- Holds a badge in a cell of a server bezel's grille, and clips the bezel's key for shipping. The key goes in and out from the rear by hand.
- Datum: the cell's centre; x along the bezel, y toward the nearer rail, z back.
- Grille: the cell is 40.7 mm across flats, with corners on the x axis. Web rear faces at z 16, flat only up to y 4.25; M2 tapped holes at (±26.8, 0). Rail at y 13.75.
- Badge: 4.4 mm bosses at (±19, 0), rear faces z 16, for 2.2 × 7 mm screws with 3.9 mm heads.
- Key: 6.5 mm across, 23 long, along x, axis z 14.75, resting on supports in front. Its grip, 10 mm across, fills x ±7 and has a tab to y −9.3.
- Chassis at z 20; screw heads up to 1.6 mm high.
- Let air through. Indoors, UL 94 V-0, 100,000 a year.

A flat plate 2 mm thick does both jobs and keeps the screw heads at z 19.6. It is moulded in PC V0, because the key clip needs a plastic that bends without cracking.

- Two ears, 61 mm over both and 8.4 mm wide, land on the flat part of the webs, which ends at y 4.25.
- The middle is an open hexagon, for air and for the key's grip and tab.
- Four fingers, 1.4 mm thick and 7.5 mm long, start just outside the grip. Their barbs stand 0.45 mm inside the key's width and close above its axis, so they press it onto its supports.
- As the key passes, a finger bends by 0.45 mm about 6.9 mm from its root: 1.5 × 1.4 × 0.45 / 6.9² = 2% strain. Sharp corners at its root would about double the strain there, to some 4%, the most that PC bears even once. Both sides of each root therefore have a 0.5 mm fillet, which raises the strain only about 1.3 times, to 2.6%, acceptable for a clip that is used a few times; the 1.1 mm gap beside the finger has room for it.
- The mould parts at the crest of the barbs, so they need no slides.

The part in FreeCAD (millimetres):

```python
"""Hex carrier."""

from math import cos, radians, tan
import FreeCAD as App
import Part
from FreeCAD import Vector

PLAY = 0.1
GAP = 0.2
CELL = 46.5
WEB_REAR = 16
CORED = 2.5  # the small holes have the size of the thinnest core pin
SIDE = CELL / 2 / cos(radians(30))
STRIP_SCREWS = [(-SIDE, 0), (SIDE, 0)]
HEX_TOP, HEX_OPEN = 13.5, 12
RING_SCREWS = [(-19, 0), (19, 0)]
CARRIER, CARRIER_T, CARRIER_BAR, EAR_L, EAR_W = 18, 2, 14, 61, 8.4
KEY_D = 6.5
KEY_GRIP_L = 14
FINGER_T, FINGER_L, FINGER_GAP, BARB, BARB_L, BARB_Z = 1.4, 7.5, 1.1, 0.45, 1.2, (16.35, 16.9)
ROOT_R = 0.5  # fillets at the fingers' roots, against cracks


def about_y(half):
    return half + [(-x, y) for x, y in reversed(half)]


def prism(points, direction):
    return Part.Face(Part.makePolygon(points + points[:1])).extrude(direction)


def upright_edges(shape):
    return [e for e in shape.Edges if e.BoundBox.ZLength > CARRIER_T / 2]


def plate(corners, radius):
    solid = prism([Vector(x, y, WEB_REAR) for x, y in corners], Vector(0, 0, CARRIER_T))
    return solid.makeFillet(radius, upright_edges(solid))


def rounded_plate(length, width, radius):
    return plate(about_y([(length / 2, -width / 2), (length / 2, width / 2)]), radius)


def cell_plate(size, top, bottom, radius=1):
    """A hexagon, size from its centre to its slanting sides, with its flat ends at top, toward the rail, and at -bottom."""
    tip, slant = size / cos(radians(30)), tan(radians(30))
    corners = about_y([(tip - bottom * slant, -bottom), (tip, 0), (tip - top * slant, top)])
    return plate(corners, radius)


jaw, crest, tip = KEY_D / 2 + PLAY, KEY_D / 2 - BARB, KEY_GRIP_L / 2 + GAP

# spring fingers for the key
fingers = [
    Part.makeBox(FINGER_L, FINGER_T, CARRIER_T, Vector(x, y, WEB_REAR))
    for x in (tip, -tip - FINGER_L)
    for y in (jaw, -jaw - FINGER_T)
]

# barbs
profile = [(jaw, WEB_REAR), (jaw, WEB_REAR + CARRIER_T), (crest, BARB_Z[1]), (crest, BARB_Z[0])]
barb = prism([Vector(tip, y, z) for y, z in profile], Vector(BARB_L, 0, 0))
barbs = [barb, barb.mirror(Vector(0, 0, 0), Vector(0, 1, 0))]
barbs += [b.mirror(Vector(0, 0, 0), Vector(1, 0, 0)) for b in barbs]

carrier = cell_plate(CARRIER, HEX_TOP, CARRIER - 2, radius=2)
carrier = carrier.fuse(rounded_plate(EAR_L, EAR_W, 2.5))
carrier = carrier.cut(
    rounded_plate(CARRIER_BAR, CARRIER, 1).translated(Vector(0, -HEX_OPEN - 0.5 - CARRIER / 2, 0))
)
carrier = carrier.cut(cell_plate(HEX_OPEN, HEX_OPEN, HEX_OPEN - 1))
carrier = carrier.cut(rounded_plate(2 * (tip + FINGER_L), 2 * (jaw + FINGER_T + FINGER_GAP), 0.4))
carrier = carrier.multiFuse(fingers).removeSplitter()

# the corners on both sides of each finger's root
root, outside = tip + FINGER_L, jaw + FINGER_T + GAP
corners = [
    e
    for e in upright_edges(carrier)
    if abs(abs(e.CenterOfMass.x) - root) < GAP and abs(e.CenterOfMass.y) < outside
]
carrier = carrier.makeFillet(ROOT_R, corners)

for x, y in STRIP_SCREWS + RING_SCREWS:
    carrier = carrier.cut(Part.makeCylinder(CORED / 2, CARRIER_T, Vector(x, y, WEB_REAR)))
carrier = carrier.multiFuse(barbs).removeSplitter()

result = carrier
Part.show(result)
```
